A motor lead, round and 2.2 mm thick, comes straight out of the side of a model submarine through a brass nipple, then hangs in a loop to a thruster that swings beside the hull. This piece guides the lead out of the nipple and into the plane of that swing, pointing down and 40° aft. The nipple's face has a round socket 7 mm across and 2 mm deep, with the lead's 2.5 mm hole in its middle; where the nipple stops turning isn't known beforehand. Up to 15 mm outboard of that face is free. The nipple seals, so water may enter here. The lead flexes all the time outside and mustn't chafe. Make 20 a year.

The lead has to turn 90° within 15 mm, through a curved bore that no drill can make. Printing in PA12 gives it directly, and the piece is small enough to ride along with larger prints. It is painted afterwards.

The bend has a 7 mm centre-line radius. That is tight for a moving cable, but in here the lead lies still. The piece reaches 9.5 mm outboard. Its outside tapers from 7 mm at the root to 5 mm at the mouth, strongest where it is bonded.

The 2.8 mm bore lets the lead be pushed through by hand. At the mouth it ends in a round of 0.9 mm radius, which opens it to 4.6 mm within the 5 mm mouth. A 1 mm round would just run over the mouth's edge on the inside of the bend, as the bore still curves there. A plain flare to 3.4 mm, 0.4 mm long and at 39° to the bore, would leave a corner where it begins; the moving lead would lean on that and could chafe. The round is smoothed with fine abrasive paper after printing, before the piece is painted.

A plain round spigot, 6.6 mm across and 2 mm long, fits the socket with room for glue. It can be turned to the 40° direction after the nipple is tight, then bonded.

The model, in CadQuery:

```python
"""Lead elbow. It turns the lead from Z to X, into the plane in which the thruster swings."""

import cadquery as cq

SEAT_PLAY = 0.4  # on the diameter of the spigot in the nipple's socket
SPOUT_ROOT_D = 7
SPOUT_TIP_D = 5
SPOUT_R = 7
SPOUT_SPIGOT, SPOUT_BORE = 2, 2.8
SPOUT_MOUTH_R = 0.9  # the round on which the moving lead leans; smoothed after printing
PORT = (0, 1, 0)

stations = 4
sections = []
for n in range(stations + 1):
    place = cq.Location((SPOUT_R, 0, 0), PORT, 90 * n / stations) * cq.Location((-SPOUT_R, 0, 0))
    radius = (SPOUT_ROOT_D + (SPOUT_TIP_D - SPOUT_ROOT_D) * n / stations) / 2
    sections.append(cq.Wire.makeCircle(radius, cq.Vector(0, 0, 0), cq.Vector(0, 0, 1)).moved(place))

spigot = cq.Workplane("XY").circle((SPOUT_ROOT_D - SEAT_PLAY) / 2).extrude(-SPOUT_SPIGOT)
spigot_bore = cq.Workplane("XY").circle(SPOUT_BORE / 2).extrude(-SPOUT_SPIGOT)
bend_bore = (
    cq.Workplane("XY")
    .circle(SPOUT_BORE / 2)
    .revolve(90, (SPOUT_R, 0, 0), (SPOUT_R, 1, 0))
)

spout = (
    cq.Workplane(obj=cq.Solid.makeLoft(sections))
    .union(spigot)
    .cut(spigot_bore)
    .cut(bend_bore)
)
mouth = spout.faces(">X").val()
spout = spout.newObject(mouth.innerWires()[0].Edges()).fillet(SPOUT_MOUTH_R)

result = spout
```
